At the top of its stroke, a robot's lift runs into a rubber buffer. The buffer needs a firm seat inside the tower's resin top, which cannot take the blow itself. Origin on the tower's axis, x right, y to the rear, in mm.

- Buffer: 12 in diameter with an M4 stud 6 long, hanging at (-24.5, 85.5).
- Blow: 3.1 kg at 0.75 m/s, stopped in 3.5 mm, so 3.1 x 0.75² / 0.0035 = 500 N upward.
- Two M5 screws at (-45.5, 79) and (46, 83) run down through the resin cap into the column. They are the only firm hold nearby.
- The cap's underside lies 5 above the buffer's seat. Over the buffer the cap is hollow, so the stud may stand out there.
- The tower's front skin is at y = 69.
- Behind are a belt pulley, from y = 93 back, and its mounting plate, from y = 88 back between x = -44 and -41.
- Yearly need: 200.

The blow has to reach the column through two screws 91.5 mm apart, so this part is a beam between them. The buffer hangs 21 mm from the left screw. The bending moment is 500 x 21 x 70.5 / 91.5 = 8,100 N mm.

I fill the 5 mm under the cap. At the buffer's thread the bar is 17 mm wide, less the 4 mm hole: 8,100 / (13 x 5² / 6) = 150 MPa. Mild steel S235 carries that. A 4 mm bar would reach 233 MPa, practically its yield point.

The outline is 105 x 17 mm. Its rear edge at y = 91 mm stays 2 mm in front of the pulley. At the left end it steps forward to y = 86 mm, 2 mm clear of the pulley's mounting plate; little moment is left there, so 12 mm of width is enough.

It is a flat shape with three holes: laser-cut, drilled, tapped M4 for the stud and zinc-plated against rust.

The model, in build123d:

```python
"""Stop bar. It lies in the tower's resin top, under the cap's two front screws, and takes the blow on the upper buffer. Heights are above the bench."""

from math import cos, pi, radians, sin
from typing import NamedTuple
from build123d import *

BASE_TURN = -11.5
SEAT_Z = 17
SOCKET_ANGLE, SOCKET_R, SOCKET_Z = 45, 172, 15
MAIN_H = 15
POST_Z = 6
STEM_Z = 31
RING_TOP = 33
RING_PINS = [(18, 0), (-18, 0)]
TABLE_TOP = 38
STEP_Z = 44
TOWER_TOP = 774
BAND_H = 7
CAP_TOP = 797
SPINE_LEFT = -41
SPINE_RIGHT = 55
SPINE_WALL = 5
WEB_Y = 100
PORTS = [(46, 83), (-45.5, 79), (-45.5, 150), (24, 163)]  # screw ports
RAIL_HOLES = [754 - 60 * k for k in range(12)]
BLOCK_Y = 72
BLOCK_Z = 160.5
STOP = (-24.5, 85.5)
STOP_BAR_Z = 776
SENSOR_X, SENSOR_Z = 21, 759
BELT_X, BELT_Y, DRIVE_Z, IDLER_Z, CLAMP_Z = -23.5, 106, 66, 771, 176  # lift belt
CLAMP_T = 4.6
CLAMP_RISE = 8.5
WEIGHT_X = 7
WEIGHT_Y = 132.5
WEIGHT_Z = 652.5
WEIGHT_L = 80
SHOE_T = 3
TRIMS = 4
TRIM_T = 3
FEED_Y = 91
FEED_Z = 440
LUG_X = 22.5
PITCH = 3
BELT_T = 1.3
DRIVE_TEETH = 24
TOWER_MOTOR = (82, 98)
ELBOW_MOTOR = (0, 200)
WRIST_MOTOR = (6, 113)
MOTOR_PLATE_T = 3
UPPER_ARM, FOREARM, ELBOW_Z, WRIST_Z, GRIPPER_Z = 218, 204, 175, 122.5, 106
ELBOW_POSE, WRIST_POSE = 172, 22
DECK_Z = 9
DECK_T = 2
SHAFT_TOP = -2
ARM_Z = -7
BELLY_Z = -11
FORE_Z = -3
FORE_BELLY_Z = -6.5
FLANGE_Z = -24.5
SHELL_FLAT = ELBOW_Z + FLANGE_Z - WRIST_Z - 0.3
HUB_Z = WRIST_Z + DECK_Z - ELBOW_Z
FRAME_TOP = -5
FRAME_Z = -9
CHEEK_X = 50.5
BOSS_Z = -26
GUIDE_Y = 62.5
SCREW_Y = 64
SCREW_Z = -27.9
GEAR_M = 0.5
GEAR_TEETH = 32
MOTOR_TEETH = 26
GEAR_RISE = 16
GEAR_SPAN = GEAR_M * (GEAR_TEETH + MOTOR_TEETH) / 2
SLIDER_X = 18
SLIDER_Z = -19
SLIDER_H = 13.5
SLIDER_REACH = 29.5
ROOT_Y = 78.5
ROOT_Z = -34
FINGER_T = 6
UP, DOWN, LEFT, RIGHT, FRONT, BACK = Rot(0, 0, 0), Rot(180, 0, 0), Rot(0, -90, 0), Rot(0, 90, 0), Rot(90, 0, 0), Rot(-90, 0, 0)
BASE = Rot(0, 0, BASE_TURN)
SOCKET = Rot(0, 0, SOCKET_ANGLE) * Location(Plane((SOCKET_R, 0, SOCKET_Z), (0, 1, 0), (1, 0, 0)))
TOWER_DRIVE = Pos(*TOWER_MOTOR, TABLE_TOP) * Rot(0, 180, 0)
MOTOR_PLATE = Pos(*TOWER_MOTOR, TABLE_TOP - MOTOR_PLATE_T)
LIFT_DRIVE = Pos(SPINE_LEFT, BELT_Y, DRIVE_Z) * RIGHT
IDLER = Pos(SPINE_LEFT, BELT_Y, IDLER_Z) * LEFT
WEIGHT = Pos(WEIGHT_X, WEIGHT_Y, WEIGHT_Z)
CONTROLLER = Location(Plane((SPINE_RIGHT + 6, 116, 250), (0, 1, 0), (1, 0, 0)))
ARM = Pos(0, -UPPER_ARM, ELBOW_Z)
ELBOW = ARM * Rot(0, 0, ELBOW_POSE)
FORE = ELBOW * Pos(0, -FOREARM, WRIST_Z - ELBOW_Z)
WRIST = FORE * Rot(0, 0, WRIST_POSE)
GRIPPER = WRIST * Pos(0, 0, GRIPPER_Z - WRIST_Z)
ELBOW_DRIVE, WRIST_DRIVE = (Pos(*at, DECK_Z + DECK_T) * Rot(0, 180, 0) for at in (ELBOW_MOTOR, WRIST_MOTOR))
GRIP_DRIVE = Pos(CHEEK_X, SCREW_Y + GEAR_SPAN * cos(radians(GEAR_RISE)), SCREW_Z + GEAR_SPAN * sin(radians(GEAR_RISE))) * RIGHT
GRIP_BOARD = Pos(0, 25, -12) * Rot(0, 180, 0)
BRACKETS = [Pos(SPINE_RIGHT - SPINE_WALL, FEED_Y + 2.5, FEED_Z - 30) * LEFT, Pos(LUG_X, FEED_Y + 2.5, ELBOW_Z - 6) * RIGHT * Rot(0, 0, 180)]
JAWS = [Pos(s * SLIDER_X, 0, 0) for s in (1, -1)]
ROOTS = [Pos(s * SLIDER_REACH, ROOT_Y, ROOT_Z) * way for s, way in ((1, RIGHT), (-1, LEFT))]
ADD = Mode.ADD
CUT = Mode.SUBTRACT
THREAD_PITCH = {1.6: 0.35, 2: 0.4, 2.5: 0.45, 3: 0.5, 4: 0.7, 5: 0.8, 6: 1}
CLEARANCE = {1.6: 1.8, 2: 2.4, 2.5: 2.9, 3: 3.4, 4: 4.5, 5: 5.5}


def polar(r, angle):
    return r * cos(radians(angle)), r * sin(radians(angle))


def around(r, n, start=0):
    return [polar(r, start + 360 * k / n) for k in range(n)]


def both_sides(*spots):
    return [(s * x, y) for x, y in spots for s in (1, -1)]


def level(spots, z, way=UP):
    return [Pos(x, y, z) * way for x, y in spots]


def tip_r(teeth):
    return teeth * PITCH / (2 * pi) - 0.38


def disc(d, z0, z1, mode=ADD):
    with Locations((0, 0, (z0 + z1) / 2)):
        Cylinder(d / 2, abs(z1 - z0), mode=mode)


def prism(face, z0, z1, mode=ADD, taper=0):
    extrude(Pos(0, 0, z0) * face, z1 - z0, (0, 0, 1), taper=taper, mode=mode)


def outline(*corners):
    """A face through corners (x, y), or (x, y, radius) where they are rounded."""
    with BuildSketch() as face:
        Polygon(*[c[:2] for c in corners], align=None)
        for x, y, r in (c for c in corners if len(c) == 3):
            fillet(face.vertices().sort_by_distance((x, y, 0))[0], r)
    return face.sketch


CLAMPS = [Pos(BELT_X, BELT_Y + s * (tip_r(DRIVE_TEETH) + BELT_T), z) * way for s, z, way in ((-1, CLAMP_Z, BACK), (1, WEIGHT_Z + CLAMP_RISE, FRONT * Rot(0, 0, 180)))]
WEIGHT_ENDS = [Pos(0, 0, WEIGHT_L / 2), Pos(0, 0, -WEIGHT_L / 2) * Rot(0, 180, 0)]
SERVO_HOLES, FLAT_HOLES, ARM_HOLES = both_sides((15.5, 15.5), (15.5, -15.5)), around(15, 3, 90), both_sides((24, 250), (24, 271))
ARM_BOSSES, FORE_BOSSES = both_sides((29, 62), (29, 150), (29, 215)), [(-14.5, 78), (31, 78), (-21, 168), (31, 168)]
HOOD_POSTS, POST_H, SHOE_HOLES = both_sides((17, 23), (46.5, 273)), 25, both_sides((25, 10))
POST_TOP = DECK_Z + DECK_T + POST_H
CONTROLLER_HOLES, GRIP_BOARD_HOLES = both_sides((25, 40), (25, -40)), both_sides((18, 0))
BOARD_T = 1.6
CAP, BUTTON, SUNK, PAN = "ISO4762", "ISO7380", "ISO10642", "ISO7045"


class Screws(NamedTuple):
    """A set of like screws. Places lie on the tapped face, z out of it; grip is what they clamp; frames carry the set into the product."""
    kind: str
    d: float
    length: float
    grip: float
    places: list
    frames: list = [UP]

    def head_d(self):
        return {CAP: 1.5 * self.d + 1, BUTTON: 1.9 * self.d, SUNK: 2.24 * self.d, PAN: {3: 5.6}.get(self.d, 2 * self.d)}[self.kind]

    def tap(self, through=0):
        pitch = THREAD_PITCH[self.d]
        depth = self.length - self.grip + 2 * pitch
        with Locations(*self.places):
            disc(self.d, -(through or depth), 0, CUT)
            if not through:
                disc(self.d - pitch, -depth - 3 * pitch, 0, CUT)

    def clear(self, recess=0):
        with Locations(*self.places):
            disc(CLEARANCE[self.d], 0, self.grip, CUT)
            if self.kind == SUNK:
                with Locations((0, 0, self.grip - self.head_d() / 4)):
                    Cone(0, self.head_d() / 2, self.head_d() / 2, mode=CUT)
            if recess:
                disc(self.head_d() if self.kind == SUNK else round(2 * self.head_d() + 1.4) / 2, self.grip, self.grip + recess, CUT)


FINGERS = [GRIPPER * jaw * root for jaw, root in zip(JAWS, ROOTS)]
SCREWS = {
    "Post screw": Screws(CAP, 3, 10, 2.5, level(around(6, 2), POST_Z, DOWN), [BASE]),
    "Nest screw": Screws(CAP, 3, 30, STEM_Z - POST_Z, level(around(6, 2, 90), STEM_Z, DOWN), [BASE]),
    "Inner ring screw": Screws(CAP, 5, 20, 11, level(around(32.5, 8, 22.5), SEAT_Z, DOWN), [BASE]),
    "Outer ring screw": Screws(CAP, 5, 12, 3.3, level(around(52.5, 8, 22.5), SEAT_Z + MAIN_H)),
    "Base wheel screw": Screws(CAP, 4, 12, 5.5, level(around(75, 4), SEAT_Z), [BASE]),
    "Slip ring screw": Screws(CAP, 3, 6, 0, level(RING_PINS, RING_TOP)),
    "Socket plate screw": Screws(BUTTON, 3, 8, 1.5, level(both_sides((26.5, 0)), 0), [BASE * SOCKET]),
    "Spine screw": Screws(CAP, 5, 20, 8.5, level(PORTS, STEP_Z, DOWN)),
    "Cap screw": Screws(CAP, 5, 20, BAND_H + 3, level(PORTS, TOWER_TOP)),
    "Rail screw": Screws(CAP, 4, 14, 9.7, [Pos(0, WEB_Y, z) * FRONT for z in RAIL_HOLES[:9:2] + RAIL_HOLES[-1:]]),
    "Tower motor screw": Screws(SUNK, 3, 6, MOTOR_PLATE_T, level(SERVO_HOLES, 0), [TOWER_DRIVE]),
    "Motor plate screw": Screws(BUTTON, 4, 8, MOTOR_PLATE_T, level([(28, -14), (28, 11)], 0), [MOTOR_PLATE]),
    "Sensor screw": Screws(BUTTON, 3, 8, 4, [Pos(SENSOR_X, WEB_Y, SENSOR_Z) * FRONT]),
    "Lift motor screw": Screws(BUTTON, 3, 8, SPINE_WALL, level(SERVO_HOLES, 0), [LIFT_DRIVE]),
    "Idler screw": Screws(BUTTON, 5, 10, 3, [UP], [IDLER]),
    "Idler plate screw": Screws(BUTTON, 4, 8, 3, level([(-24, 11), (-24, -11)], 0), [IDLER]),
    "Clamp screw": Screws(SUNK, 3, 10, CLAMP_T, level([(-7.5, y) for y in (-12, 0, 12)], 0), CLAMPS),
    "Trim screw": Screws(BUTTON, 3, 20, SHOE_T + TRIMS * TRIM_T, level(SHOE_HOLES, 0), [WEIGHT * WEIGHT_ENDS[0]]),
    "Shoe screw": Screws(SUNK, 3, 8, SHOE_T, level(SHOE_HOLES, 0), [WEIGHT * WEIGHT_ENDS[1]]),
    "Bracket screw": Screws(SUNK, 3, 6, 3, [UP], BRACKETS),
    "Controller screw": Screws(BUTTON, 3, 12, 6 + BOARD_T, level(CONTROLLER_HOLES, -6), [CONTROLLER]),
    "Blue lower screw": Screws(CAP, 4, 55, 51, [Pos(SPINE_RIGHT, 97, 183) * RIGHT]),
    "Blue upper screw": Screws(CAP, 4, 10, 5, [Pos(SPINE_RIGHT, 97, 618) * RIGHT]),
    "Grey cover screw": Screws(CAP, 4, 60, 55, [Pos(SPINE_LEFT, 97, z) * LEFT for z in (218, 658)]),
    "Block screw": Screws(CAP, 4, 10, 5.5, [Pos(x, BLOCK_Y, BLOCK_Z + z) * FRONT for x, z in both_sides((13, 13), (13, -13))]),
    "Arm screw": Screws(CAP, 4, 14, 4, level(ARM_HOLES, ARM_Z), [ARM]),
    "Arm deck screw": Screws(BUTTON, 3, 8, DECK_T, level(ARM_BOSSES, DECK_Z), [ARM]),
    "Belly screw": Screws(SUNK, 3, 10, ARM_Z - BELLY_Z, level(ARM_BOSSES[2:], ARM_Z, DOWN), [ARM]),
    "Hood post screw": Screws(SUNK, 3, 6, DECK_T, level(HOOD_POSTS, DECK_Z + DECK_T, DOWN), [ARM]),
    "Hood screw": Screws(BUTTON, 3, 16, 11, level(HOOD_POSTS, POST_TOP), [ARM]),
    "Flat motor screw": Screws(BUTTON, 3, 6, DECK_T, level(FLAT_HOLES, 0), [ARM * ELBOW_DRIVE, FORE * WRIST_DRIVE]),
    "Wheel screw": Screws(SUNK, 3, 10, 5, level(around(9.7, 3, 90), SHAFT_TOP), [ELBOW, WRIST]),
    "Capsule screw": Screws(BUTTON, 3, 6, 2, level(around(9.5, 3, 30), 3), [ELBOW, WRIST]),
    "Hub screw": Screws(CAP, 4, 16, 7.5, level(around(14, 4, 45), HUB_Z, DOWN), [ELBOW]),
    "Forearm deck screw": Screws(BUTTON, 3, 8, DECK_T, level(FORE_BOSSES, DECK_Z), [FORE]),
    "Forearm belly screw": Screws(SUNK, 3, 8, FORE_Z - FORE_BELLY_Z, level(FORE_BOSSES, FORE_Z, DOWN), [FORE]),
    "Shell screw": Screws(SUNK, 3, 25, SHELL_FLAT - DECK_Z, level([(x, FOREARM + y) for x, y in around(28, 3, 90)], DECK_Z), [FORE]),
    "Gripper screw": Screws(BUTTON, 3, 10, FRAME_TOP - FRAME_Z, level(around(9.5, 3, 30), FRAME_TOP, DOWN), [GRIPPER]),
    "Lid screw": Screws(BUTTON, 3, 6, 2.5, level(both_sides((14, 47)), FRAME_TOP), [GRIPPER]),
    "Collar screw": Screws(SUNK, 3, 8, -FRAME_TOP - 0.3, level(both_sides((17, -11)), FRAME_TOP), [GRIPPER]),
    "Housing screw": Screws(SUNK, 3, 12, 6, level([*both_sides((21, 46)), (0, -16.5)], BOSS_Z, DOWN), [GRIPPER]),
    "Grip board screw": Screws(BUTTON, 3, 6, BOARD_T, level(GRIP_BOARD_HOLES, 0), [GRIPPER * GRIP_BOARD]),
    "Grip rail screw": Screws(CAP, 3, 8, 3, level([(x, GUIDE_Y) for x in (-40, 0, 40)], FRAME_Z, DOWN), [GRIPPER]),
    "Slider screw": Screws(CAP, 3, 16, SLIDER_H, level(both_sides((5, GUIDE_Y - 7.5), (5, GUIDE_Y + 7.5)), SLIDER_Z, DOWN), [GRIPPER * j for j in JAWS]),
    "Grip motor screw": Screws(PAN, 1.6, 3, 1.4, level(both_sides((4.5, 0)), 0), [GRIPPER * GRIP_DRIVE]),
    "Camera screw": Screws(SUNK, 2, 8, FRAME_TOP - FRAME_Z, level(both_sides((7, 83)), FRAME_Z), [GRIPPER]),
    "Finger screw": Screws(CAP, 3, 12, FINGER_T, [UP], FINGERS),
}


def stop_bar_plan(grow=0):
    left, right, front, back = -52 - grow, 53 + grow, 74 - grow, 91 + grow
    return outline((left, front, 2), (right, front, 2), (right, back, 2), (-35, back, 2), (-39, back - 5, 2), (left, back - 5, 2))


with BuildPart() as bar:
    prism(stop_bar_plan(), STOP_BAR_Z, TOWER_TOP + BAND_H)
    with Locations(STOP):
        disc(4, TOWER_TOP, CAP_TOP, CUT)
    SCREWS["Cap screw"].clear()

result = bar.part
```
